- Two per robot, 400 a year.
- Job: lies between a springy plastic strut and the top of a flat battery pack, so that the pack neither slides nor gets marked.
- It is fixed to the strut's flat underside, which is 5 mm wide. In plan the strut follows an S of two 35 mm arcs, and the pad sits centred where one arc turns into the other.
- The strut presses the pad on the pack with 2.5 to 12.5 N.
- In a bend the pack pushes sideways with about 0.5 N in all, shared by two pads.
- Packs are pushed in and pulled out by hand, indoors.
- Nothing may stick out past the strut's edges, where a pack's wrapping could catch.

Even the lightest squeeze, 2.5 N a pad, needs a friction of only 0.1 to hold a quarter of a newton. Any rubber will do that, so I take 1 mm self-adhesive EPDM sheet and laser cut it; no die is needed.

The S-curve sets the outline. A straight pad 14 mm long strays from the strut's centreline by 7² / (2 x 35) = 0.7 mm at each end. With a width of 3 mm its corners then lie 2.2 mm out, inside the strut's 2.5 mm. A pad as wide as the strut would overhang.

At 12.5 N the pressure is about 0.3 MPa over 42 mm², which should be checked against the pack's own limit. The corners are rounded by 0.6 mm, so they don't start to peel when a pack slides past.

CAD program (build123d, mm):

```python
"""Battery pad."""

from build123d import *

PAD_W, PAD_L, PAD_T, PAD_CORNER = 3, 14, 1, 0.6


def pad_blank():
    with BuildSketch() as blank:
        RectangleRounded(PAD_W, PAD_L, PAD_CORNER)
    return blank.sketch


with BuildPart() as pad:
    extrude(pad_blank(), amount=PAD_T)

result = pad.part
```
